A floor robot drags a damp cloth behind it. This plate spreads the cloth on the floor and comes off by hand for washing. Heights are above the floor; the plate's centre is the other datum.

- The cloth is 165 mm wide and 2 mm thick. It lies under the plate, wraps its front and rear edges, and ends in short laps on top.
- Two hook tapes, 5 × 160 × 0.8 mm, hold the laps. They run crosswise, 37.3 mm ahead of and behind the centre.
- The robot's belly is at 12 mm, and the mop can ride up by 0.8 mm and sink by 2.5 mm.
- A cover, 68.6 × 167.7 mm and 1.9 mm thick, is welded on top between the laps and carries the mop's hangers. It has four 2 mm pegs, 2 mm long, at 32 mm ahead and behind and 54.1 mm to each side.
- Only the mop's weight presses on the floor.
- Wet use, with household cleaner.
- 100,000 a year.

Height settles this part. From 12 mm of belly I take 0.8 mm of ride and 2 mm of cloth lap, which leaves 9.2 mm; the upper seat lies at 9.1 mm. The sole lies at 2.1 mm, over the cloth.

The plate is 85 mm long and 175 mm wide, moulded in ABS. Inside it is a tray with a 2.6 mm floor and 1.4 mm ribs that reach up to the seat and carry the cover. The cover's pegs drop in beside two of the ribs, which locates them.

All round, the edge is chamfered above and below a ridge. The cloth bends round it without a sharp fold, and the mould parts along the ridge, so the chamfers are also its draft.

At both ends a rim stands above the seat and keeps the cloth from creeping sideways. The tapes lie in grooves, flush with the seat. A notch at each end is for the finger that pulls the mop off. It is 20 mm wide, open to the end and upward through the rim, with the 2.6 mm floor left under it as a ledge. A notch open from below gives no hold: the rim and the cover roof it, so a finger in it can only push the mop up. All that is left to pull on is then the ridge, which stands out 2.2 mm. On the ledge a fingertip finds a hold 8.5 mm deep, with 7.3 mm of room under the belly, and 9.8 mm once the mop has sunk, as it does when the robot is lifted. A thick fingertip goes in only part of the way. At the notches the mould parts along the ledge's edge instead of the ridge, and that edge must be free of flash.

The cover has to make way for the finger, or it leaves only 1.7 mm of the ledge open. I ask its designer for a bay in each end, 20 mm wide and 7 mm deep, with its middle 1.5 mm ahead of the plate's centre.

CAD program (CadQuery, mm):

```python
"""Mop plate. The origin lies on the floor, 103.5 mm ahead of the plate's centre; x points to the rear."""

import math

import cadquery as cq

WALL = 2.6
THIN = 1.6
RIB = 1.4
CORE_DRAFT = 0.6
MOP_X, MOP_Y, MOP_Z = (61, 146), 87.5, (2.1, 7.2, 10.6)  # at the ridge between its chamfers; heights of the sole, the ridge and the top
MOP_CHAMFERS, MOP_CORNER = ((3, 4), (3.2, 2.2)), (3.5, 3)  # under and over the ridge, and at the corners: along and across
MOP_SEAT, MOP_RIM_Y = 9.1, 84  # the cover and the cloth's ends lie so high, between the rims
NOTCH_X, NOTCH_W, NOTCH_Y = 102, 20, 77
MOP_TOP_X = (69.2, 137.8)
MOP_RIBS = (-56, -19, 19, 56)
TAPE_X, TAPE = (66.2, 140.8), (5, 160, 0.8)  # hook tape under both ends of the cloth


def rib(centres, length, width, root, tip, draft=CORE_DRAFT):
    """Blocks from height root to height tip, narrowing by the draft to length x width at the tip."""
    grown = 2 * abs(tip - root) * math.tan(math.radians(draft))
    return (
        cq.Workplane("XY", origin=(0, 0, root))
        .pushPoints(centres)
        .rect(length + grown, width + grown)
        .extrude(tip - root, taper=draft)
    )


def rounded(length, width, r):
    return cq.Sketch().rect(length, width).vertices().fillet(r)


def mop_outline(z, along=0.0, across=0.0):
    """The plate from above at height z, with its corners cut off."""
    x0, x1, y, (a, b) = MOP_X[0] + along, MOP_X[1] - along, MOP_Y - across, MOP_CORNER
    right = [(x1, y - b), (x1 - a, y), (x0 + a, y), (x0, y - b)]
    points = right + [(x, -y) for x, y in right[::-1]]
    return cq.Sketch().polygon(points + points[:1]).moved(cq.Location((0, 0, z)))


(low, ridge, high), (under, over) = MOP_Z, MOP_CHAMFERS
x0, x1, floor, centre = MOP_TOP_X[0] + 1, MOP_TOP_X[1] - 1, low + WALL, sum(MOP_X) / 2

room = (
    cq.Workplane("XY", origin=((x0 + x1) / 2, 0, floor))
    .placeSketch(
        rounded(x1 - x0 - 0.4, 2 * (MOP_RIM_Y - 2), 1),
        rounded(x1 - x0, 2 * (MOP_RIM_Y - 0.2), 1).moved(cq.Location((0, 0, MOP_SEAT - floor))),
    )
    .loft(ruled=True)
)
notch_wall_y = (NOTCH_Y - THIN + MOP_Y) / 2
room = (
    room.cut(rib([(centre, 0)], RIB, 2 * NOTCH_Y, low, MOP_SEAT))
    .cut(rib([(centre, y) for y in MOP_RIBS], MOP_X[1] - MOP_X[0], RIB, low, MOP_SEAT))
    .cut(rib([(NOTCH_X, -notch_wall_y), (NOTCH_X, notch_wall_y)], NOTCH_W + 2 * THIN, MOP_Y - NOTCH_Y + THIN, low, MOP_SEAT))
)

seat = rib([(centre, 0)], MOP_X[1] - MOP_X[0] + 2, 2 * MOP_RIM_Y, high + 1, MOP_SEAT, 2)
tapes = (
    cq.Workplane("XY", origin=(0, 0, MOP_SEAT - TAPE[2]))
    .pushPoints([(x, 0) for x in TAPE_X])
    .rect(TAPE[0] + 0.4, TAPE[1] + 1)
    .extrude(high - MOP_SEAT + TAPE[2])
)
grooves = (
    cq.Workplane("XY", origin=(0, 0, low))
    .pushPoints([(TAPE_X[0] + 0.5, 0), (TAPE_X[1] - 0.5, 0)])
    .placeSketch(rounded(3.6, TAPE[1] - 4, 1))
    .extrude(MOP_SEAT - WALL - low, taper=2)
)
notch_y = (NOTCH_Y + MOP_Y + 1) / 2
notches = rib([(NOTCH_X, -notch_y), (NOTCH_X, notch_y)], NOTCH_W, MOP_Y + 1 - NOTCH_Y, high + 1, floor, 2)

plate = (
    cq.Workplane("XY")
    .placeSketch(mop_outline(low, *under), mop_outline(ridge), mop_outline(high, *over))
    .loft(ruled=True)
    .cut(seat)
    .cut(room)
    .cut(tapes)
    .cut(grooves)
    .cut(notches)  # notches for the fingers, which pull on the floor that is left as a ledge
)

result = plate
```
